In a robot joint's brake, a pin drops beside the motor shaft and must catch a wheel that turns with it. Please design that wheel.

It runs free on a 28 mm shaft, clamped between two bronze washers 37 mm across. They stand 2 mm apart when their spring is at its working height, and the lower one's face is 1 mm above the bearing flange. The clutch slips at 1.7 N·m, so the wheel may turn on the shaft after a hard stop.

The pin's axis is 30 mm from the shaft's. Its stem is 3 mm thick and always passes the wheel. Its collar, 8 mm across, waits 3.6 mm above the flange and drops onto it. A 101:1 gear follows the motor; the joint may sag by less than 1°. Motor speed is up to 3,100 rpm; if the power fails, the drive brakes the motor and holds the pin up until it turns at under 900 rpm. Dry, inside a housing; six a year.

The wheel must rub on both faces and take a blow at its rim, so I cut it by laser from hardened spring steel strip, 2 mm thick. Strip is already flat and to thickness. Tumbling takes off the burr that would score the bronze.

Six arms reach to 28.0 mm radius at their corners. That passes the pin's stem by 0.5 mm, while the dropped collar overlaps each tip by 1.9 mm. The arms are 60° apart, so the joint moves at most 60 / 101 = 0.6° before one is caught. The gaps are about 24 mm wide at the tips, so an 8 mm collar drops in easily.

At 1.7 N·m the collar pushes with about 63 N. Each arm is 4 mm wide and stands 8.4 mm beyond its hub, which gives about 99 N/mm². Fillets of 2 mm ease the roots. The blow is harder: at 900 rpm the wheel's own inertia of about 4.4 kg·mm² holds 0.02 J. If one arm takes all of that in bending, and the clutch's push too, it sees about 1,150 N/mm². So the strip must be hardened to a tensile strength of at least 1,500 N/mm². The hub is 39 mm across, just over the washers, and the bore has 0.24 mm of play.

The part in OpenSCAD (millimetres):

```openscad
// Large brake star. Its tips pass the pin's stem, and meet the pin's collar once that has dropped.
// z starts at its lower face, 1 mm above the bearing flange.

$fn = 96;
eps = 0.01;

STAR_THICK = 2;
PIN_D = 3;

shaft = 28;  // tail
clutch = 37;  // washers and wave spring across
pin_radius = 30;

tip = pin_radius - PIN_D / 2 - 0.6;

module star() {
    offset(r = -2) offset(delta = 2) {
        circle(clutch / 2 + 1);
        for (angle = [30, 90, 150])
            rotate(angle) square([2 * tip, 4], center = true);
    }
}

difference() {
    linear_extrude(STAR_THICK) star();
    translate([0, 0, -eps]) cylinder(r = shaft / 2 + 0.12, h = STAR_THICK + 2 * eps);
}
```
